Design a foot-mounted gear motor's gear case. It carries two shafts, 0.24 litre of oil and the motor, in damp, hosed halls up to 40 °C. 5,000 a year.

In mm: x rearward from the front foot bolts, y left looking rearward, z above the base.

- M8 foot bolts: x 0 and 60, y ±55.
- Output shaft, z 88: 47x12 bearing from x 3.5, 47x7 seal from -7.
- Lower shaft, z 44: 32x10 bearing from 6.5, 32x7 cap from -3.
- Ahead of each bearing: 0.5 shim, circlip.
- Bearing plate, 97 wide, on x 94: M5 at (y,z) (±38,118), (±40,68); Ø5 dowels (-24,127), (37,57).
- Motor flange, 128 wide, z 2.5–151, on x 127: M6 (±51,138), (±57.5,64), (±33,10); Ø5 dowels (±57.5,110).
- Wheels enter from behind: Ø70.3, x 48–64; lower Ø66.6, 108–120.
- M12x1.5 breather, level, drain plugs.

The chain hub ends at x -12 and pulls 1,500 N, any direction, at -32.

The case has to keep two shafts in line, hold oil in and hose water out, and pass the chain pull into four bolts. It is one piece of sand-cast grey iron, milled and painted. A joint through the plane of the shafts would cut every bearing seat and run below the oil.

Each front bearing shares a straight bore with its seal or cap, so one diameter serves both. The output wheel enters through a 75 mm round window, with 2.3 mm to spare, and the lower shaft through a 52 mm slot below it. The front chamber is wider than the window, so a sand core has to form it; a solid core could not be drawn out. The side walls round it are 6 mm.

Pockets over the feet make room for bolt heads and a spanner, and leave about 15 mm of iron under each head. The base is relieved by 2.5 mm in the middle, so it stands on two outer strips.

The model, in CadQuery:

```python
"""Housing."""

import math
import cadquery as cq

AXIS = 88  # height of the output and motor shafts
CENTRES = 44  # the pinion shaft lies this far below them
LOW = AXIS - CENTRES
DRAFT, DIE_DRAFT, SAND_STOCK = 1.2, 2, 2
BREAK = 0.4
CLEAR = {4: 4.5, 5: 5.5, 6: 6.6, 8: 9}  # ISO 273 holes
PITCH = {4: 0.7, 5: 0.8, 6: 1, 12: 1.5, 20: 1.5}
BEARINGS = {6005: (25, 47, 12), 6004: (20, 42, 12), 6201: (12, 32, 10), 6202: (15, 35, 11)}  # ISO 15: bore, outside, width; open where the oil reaches them; the 6005 is 2RS, the motor's are 2Z, all three greased for life
BORE_CLIPS = {47: (49.5, 1.75, 4.4, 6.4, 7.3), 35: (37, 1.5, 3.4, 5.4, 6.8), 32: (33.7, 1.2, 3.2, 5.4, 6.6)}  # DIN 472: groove, thickness, back, lug, gap
CLIP_PLAY = 0.1
SHIM = 0.5
BORE_LEAD = 1
BORE_ANGLE = 30
DOWEL_D = 5
DOWEL_HOLE = 9
PLUG_D = 12
PLUG_L = 12
NOSE_X, FRONT_X, KNEE_X, RIM_X, REAR_X = -8, -4, 57, 114, 127
FRONT_HALF, HALF, SIDE_LEAN = 39.5, 65, 2.5  # half widths at the floor
FRONT_TOP, TOP, ROOF_R, CORNER_R = 126, 146, 8, 3
ROOF_KNEE_R, SIDE_KNEE_R = 30, 40
NOSE_D, NOSE_R, TOE_R = 64, 7, 4
TOE_X, FOOT_H, FOOT_IN, SOLE = -11, 15, 38, 2.5
FOOT_HOLES = [(x, y) for x in (0, 60) for y in (-55, 55)]  # for M8
WAIST, POCKET_TOP, POCKET_SLOPE = 37, 60, 16
POCKETS = [((-20, 25.5), (-20, 28)), ((34.5, 80), (32, 80))]  # at the foot and at the top; a rib stands between them
COVER = [(63, 0), (61.7, 64, 18), (-46, 64, 6), (SOLE + 0.8 - AXIS, 38, 6), (SOLE - AXIS, 0)]
PAD_W, PAD_TOP = 12, 152  # what is left of the gate, on the rim
VENT_X, VENT_Z = 50, 144
LEVEL_X, LEVEL_Y, LEVEL_Z = 69, -WAIST - 0.5, 46
DRAIN_X, DRAIN_Y, DRAIN_Z = 106, -60, 15
PORTS = [
    cq.Location((VENT_X, 0, VENT_Z)),
    cq.Location((LEVEL_X, LEVEL_Y, LEVEL_Z), (1, 0, 0), 90),
    cq.Location((DRAIN_X, DRAIN_Y, DRAIN_Z), (1, 0, 0), 90),
]
PORT_BOSS, PORT_FACE, PORT_STOCK, PORT_DRILL = 23, 18, 1.5, 18
CAP_RELIEF = 34.5  # clears the nose in front of the bore cap
VENT_RIM, DRAIN_RIM = PORTS[0] * cq.Location((0, 0, PORT_STOCK)), PORTS[2] * cq.Location((0, 0, 4.1))  # the mouths of the two sunk plug seats
HOUSING_RIVETS, RIVET_D, RIVET_DEPTH = [cq.Location((x, -62, 114), (1, 0, 0), 90) for x in (64, 108)], 2, 5  # holes for a rating plate
WALL, ROOM_X, WEB_X, LEDGE_X = 6, 17, 78, 94
WINDOW_R, SLOT_HALF = 37.5, 26  # the output wheel and the pinion shaft pass the inner wall here
OPENING = [(51, 51, 20), (-40, 51, 20), (-80, 24, 20)]
SUMP = [(86, 10, 4), (111, 10, 4), (111, 22, 3), (119, 28, 4), (119, 48, 4), (86, 48, 4)]  # (x, z): cores out both rear corners
COVER_SCREWS = [(up, side * across) for up, across in ((50, 51), (-24, 57.5), (-78, 33)) for side in (-1, 1)]
COVER_DOWELS = [(22, -57.5), (22, 57.5)]
TAP_DEPTH = {4: 10.5, 5: 12, 6: 10}  # blind threads; the drill goes three pitches further
PLATE_TAP = 10
PLATE_SCREWS = [(up, side * across) for up, across in ((30, 38), (-20, 40)) for side in (-1, 1)]
PLATE_DOWELS = [(39, 24), (-31, -37)]
FRONT_BEARING_X = 3.5
LOW_BEARING_X = 6.5
FRONT_BORES = [(6005, FRONT_BEARING_X, AXIS, NOSE_X), (6201, LOW_BEARING_X, LOW, FRONT_X)]  # bearing, its place, height, mouth
AROUND = cq.Location((0, 0, 0), (1, 0, 0), 180)  # turns a tool to face the other way


def tan(degrees):
    return math.tan(math.radians(degrees))


def station(x, z=AXIS):
    """The place of a round piece whose front is at x."""
    return cq.Location(cq.Plane((x, 0, z), (0, 0, 1), (1, 0, 0)))


def spots(x, places):
    """Places (up, across) from the main axis, on the face at x."""
    return [station(x) * cq.Location((up, across, 0)) for up, across in places]


def placed(tool, places):
    """Copies of a tool, clear of each other."""
    return cq.Compound.makeCompound([tool.moved(place) for place in places])


def both_sides(half):
    return [*half, *[(u, -v, *r) for u, v, *r in reversed(half) if v]]


def outline(corners):
    """A sketch through (u, v) or (u, v, radius)."""
    points = [corner[:2] for corner in corners]
    sketch = cq.Sketch().polygon([*points, points[0]])
    for u, v, *radius in corners:
        if radius:
            sketch = sketch.reset().vertices(cq.selectors.NearestToPointSelector((u, v, 0))).fillet(*radius)
    return sketch.reset()


def prism(plane, corners, start, end, taper=0):
    """An outline extruded along the plane's normal, narrowing by the taper."""
    return cq.Workplane(plane).workplane(offset=start).placeSketch(outline(corners)).extrude(end - start, taper=taper)


def oblong(u0, u1, v0, v1, *radius):
    return [(u0, v0, *radius), (u1, v0, *radius), (u1, v1, *radius), (u0, v1, *radius)]


def turned(profile):
    """A solid of revolution about z through (r, z) or (r, z, radius)."""
    return cq.Workplane("XZ").placeSketch(outline(profile)).revolve(360, (0, 0, 0), (0, 1, 0)).val()


def tube(bore, outside, start, end):
    return turned(oblong(bore / 2, outside / 2, start, end))


def drilled(d, depth):
    """A blind hole down from z = 0, with the drill's point."""
    return turned([(0, 0), (d / 2, 0), (d / 2, -depth), (0, -depth - d / 2 / tan(70))])


def tapped(d, depth=None):
    """A blind thread down from z = 0; its core hole goes three pitches further."""
    depth = depth or TAP_DEPTH[d]
    core, deep = (d - PITCH[d]) / 2, depth + 3 * PITCH[d]
    return turned([(0, 0), (d / 2, 0), (d / 2, -depth), (core, -depth), (core, -deep), (0, -deep - core / tan(70))])


def mouth(d):
    """The lead-in of a bore, down from z = 0."""
    return turned([(0, 0), (d / 2 + BORE_LEAD * tan(BORE_ANGLE), 0), (d / 2, -BORE_LEAD), (0, -BORE_LEAD)])


def broken(d):
    """The chamfer of a recess's rim at z = 0; it runs on upward, for a face that leans."""
    return turned([(0, -BREAK), (d / 2, -BREAK), (d / 2 + BREAK + 1, 1), (0, 1)])


def boss(d, height, taper=DIE_DRAFT):
    """A drafted boss on z = 0, d across at its top."""
    return turned([(0, 0), (d / 2 + abs(height) * tan(taper), 0), (d / 2, height), (0, height)])


def side_view(corners, half=HALF + 5):
    """The near half of an outline (x, z), with draft from the parting at y = 0."""
    return prism("XZ", corners, 0, half, DRAFT)


def leaning(half_plan):
    """A plan (x, half width at the floor) whose sides lean in."""
    return prism("XY", both_sides([(x, y + 20 * tan(SIDE_LEAN), *r) for x, y, *r in half_plan]), -20, TOP + 10, SIDE_LEAN)


def case(inset, floor, rear):
    """The near half of the body: its side closes in toward the nose, under a sloping roof."""
    spread = (HALF - FRONT_HALF) / (KNEE_X - FRONT_X)
    return (
        side_view([(FRONT_X + inset, floor), (rear, floor), (rear, TOP - inset), (KNEE_X, TOP - inset, ROOF_KNEE_R), (FRONT_X + inset, FRONT_TOP - inset * 2 / 3)])
        .intersect(leaning([(FRONT_X - 20, FRONT_HALF - inset - 20 * spread), (KNEE_X, HALF - inset, SIDE_KNEE_R), (REAR_X + 30, HALF - inset)]))
        .edges()
        .filter(lambda e: e.BoundingBox().zmin > AXIS and e.BoundingBox().ymax < -10)
        .fillet(ROOF_R - inset / 2)
        .faces("<X")
        .edges()
        .filter(lambda e: e.Center().y < -1 and e.Center().z > FOOT_H)
        .fillet(CORNER_R)
    )


def pocket(low, high):
    """A pocket over the near foot, for the bolt's head and the spanner."""
    out, top = HALF + 5 - WAIST, POCKET_TOP + 12
    above = (
        cq.Workplane(cq.Plane((30, -WAIST, POCKET_TOP), (1, 0, 0), (0, tan(POCKET_SLOPE), 1)))
        .rect(200, 200)
        .extrude(50)
    )
    return (
        cq.Workplane("XZ")
        .workplane(offset=WAIST + out)
        .polyline([(low[0], FOOT_H), (low[1], FOOT_H), (high[1], top), (high[0], top)])
        .close()
        .offset2D(out * tan(DRAFT), "intersection")  # it opens outward
        .extrude(-out, taper=DRAFT)
        .cut(above)
        .edges("not <Y")
        .fillet(CORNER_R)
    )


def housing_outside():
    """The housing's outside as cast, with stock on sole, nose, plug seats and rear face."""
    floor, rear, instep = -SAND_STOCK - 1.5, REAR_X + SAND_STOCK + 1.5, FOOT_H + WAIST * tan(DRAFT)
    body = (
        side_view(oblong(TOE_X, KNEE_X + 15, floor, instep))
        .intersect(leaning([(TOE_X - 20, HALF), (REAR_X + 30, HALF)]))
        .cut(prism("XY", oblong(TOE_X - 1, FRONT_X + 2, -FOOT_IN, 0), floor - 1, TOP))
        .edges()
        .filter(lambda e: e.Center().x < TOE_X + 2 and 0 < e.Center().z < FOOT_H - 2)
        .fillet(TOE_R)
        .union(case(0, floor, rear))
    )
    for span in POCKETS:
        body = body.cut(pocket(*span))
    rim = (
        prism(cq.Plane(station(RIM_X)), both_sides(COVER), 0, REAR_X + SAND_STOCK - RIM_X)
        .faces("<X")
        .edges()
        .fillet(CORNER_R)
    )
    pad = side_view(oblong(RIM_X + 1, REAR_X, TOP, PAD_TOP + 1), PAD_W / 2).mirror("XZ", union=True)
    nose = turned([(0, 0), (NOSE_D / 2, 0, NOSE_R), (NOSE_D / 2, ROOM_X), (0, ROOM_X)])
    vent = boss(PORT_BOSS - 1, 10 + PORT_STOCK, 25)
    level = boss(PORT_FACE - 1, -WAIST - LEVEL_Y + PORT_STOCK, 10)
    return (
        body.mirror("XZ", union=True)
        .union(rim)
        .union(pad)
        .union(nose.moved(station(NOSE_X - SAND_STOCK)))
        .union(vent.moved(cq.Location((VENT_X, 0, VENT_Z - 10))))
        .union(level.moved(cq.Location((LEVEL_X, -WAIST, LEVEL_Z), (1, 0, 0), 90)))
        .cut(prism("YZ", oblong(-FOOT_IN, FOOT_IN, -20, SOLE, 2), TOE_X - 1, rear + 1))  # relief between the feet
    )


def sump():
    """The foot of the rear chamber, out to both side walls, with a boss for the drain plug."""
    return (
        side_view(SUMP)
        .intersect(leaning([(WEB_X, HALF - WALL), (REAR_X, HALF - WALL)]))
        .faces("<Y")
        .edges()
        .fillet(2)
        .mirror("XZ", union=True)
        .cut(boss(PORT_BOSS - 3, -PLUG_L, 10).moved(PORTS[2]))
    )


def housing_room():
    """The oil room: front chamber, window in the inner wall, and rear chamber."""
    waist, shelf = WAIST - WALL, POCKET_TOP + WALL - WALL * tan(POCKET_SLOPE)
    section = [(SOLE + WALL, waist, 6), (shelf, waist, 6), (shelf + 40 * tan(POCKET_SLOPE), waist + 40), (TOP, waist + 40)]
    room = (
        case(WALL, 0, REAR_X)
        .mirror("XZ", union=True)
        .intersect(prism(cq.Plane(station(ROOM_X, 0)), both_sides(section), 0, WEB_X - ROOM_X))
        .faces("<X")
        .edges()
        .fillet(CORNER_R)
        .cut(boss(PORT_BOSS, -PLUG_L, 10).moved(PORTS[0]))
        .cut(boss(PORT_BOSS, 1 - PLUG_L, 10).moved(PORTS[1]))
    )
    web = cq.Plane(station(WEB_X))
    window = (
        cq.Workplane(web)
        .circle(WINDOW_R)
        .extrude(LEDGE_X - WEB_X)
        .union(prism(web, oblong(SOLE + WALL - AXIS, 0, -SLOT_HALF, SLOT_HALF, 12), 0, LEDGE_X - WEB_X))
        .edges("|X")
        .filter(lambda e: LOW < e.Center().z < AXIS - 1)
        .fillet(6)
    )
    opening = prism(cq.Plane(station(LEDGE_X)), both_sides(OPENING), 0, REAR_X - LEDGE_X + 25)
    return room.union(window).union(opening).union(sump())


def clip_groove(bore):
    """A DIN 472 groove whose flank on the bearing's side is at z = 0."""
    groove, thickness = BORE_CLIPS[bore][:2]
    return tube(0, groove, 0, thickness + CLIP_PLAY)


DOWELS = spots(LEDGE_X, PLATE_DOWELS) + spots(REAR_X, COVER_DOWELS)

housing = housing_outside().intersect(prism("XY", oblong(TOE_X - 1, REAR_X, -HALF - 1, HALF + 1), 0, PAD_TOP))
bare_corners = housing.faces(">X").edges().filter(lambda e: FOOT_H < e.Center().z < 2 * FOOT_H)  # below the cover
housing = (
    housing.edges("<Z or >Z")  # sole and pad
    .add(bare_corners)
    .chamfer(BREAK)
    .cut(housing_room())
    .cut(tube(0, NOSE_D + 2, -SAND_STOCK, 0).moved(station(NOSE_X)))
)
for bearing, x, z, face in FRONT_BORES:
    bore = BEARINGS[bearing][1]
    housing = (
        housing.cut(tube(0, bore, NOSE_X, ROOM_X).moved(station(0, z)))
        .cut(clip_groove(bore).moved(station(x - SHIM, z) * AROUND))
        .cut(mouth(bore).moved(station(ROOM_X, z)))
        .cut(mouth(bore).moved(station(face, z) * AROUND))
    )
housing = (
    housing.cut(tube(0, CAP_RELIEF, NOSE_X, FRONT_X).moved(station(0, LOW)))
    .cut(cq.Workplane("XY").pushPoints(FOOT_HOLES).circle(CLEAR[8] / 2).extrude(FOOT_H + 1, both=True))
    .cut(placed(tapped(6), spots(REAR_X, COVER_SCREWS)))
    .cut(placed(tapped(5, PLATE_TAP), spots(LEDGE_X, PLATE_SCREWS)))
    .cut(placed(drilled(DOWEL_D, DOWEL_HOLE), DOWELS))
    .cut(placed(tube(0, PLUG_D, -PLUG_L - 3, 0), PORTS))
    .cut(drilled(PLUG_D - PITCH[12], PORT_DRILL).moved(PORTS[2]))
    .cut(placed(tube(0, PORT_FACE, 0, 10), PORTS))
    .cut(placed(broken(PORT_FACE), [VENT_RIM, DRAIN_RIM]))
    .cut(broken(CAP_RELIEF).moved(station(NOSE_X, LOW) * AROUND))
    .cut(placed(drilled(RIVET_D, RIVET_DEPTH), HOUSING_RIVETS))
)

result = housing
```
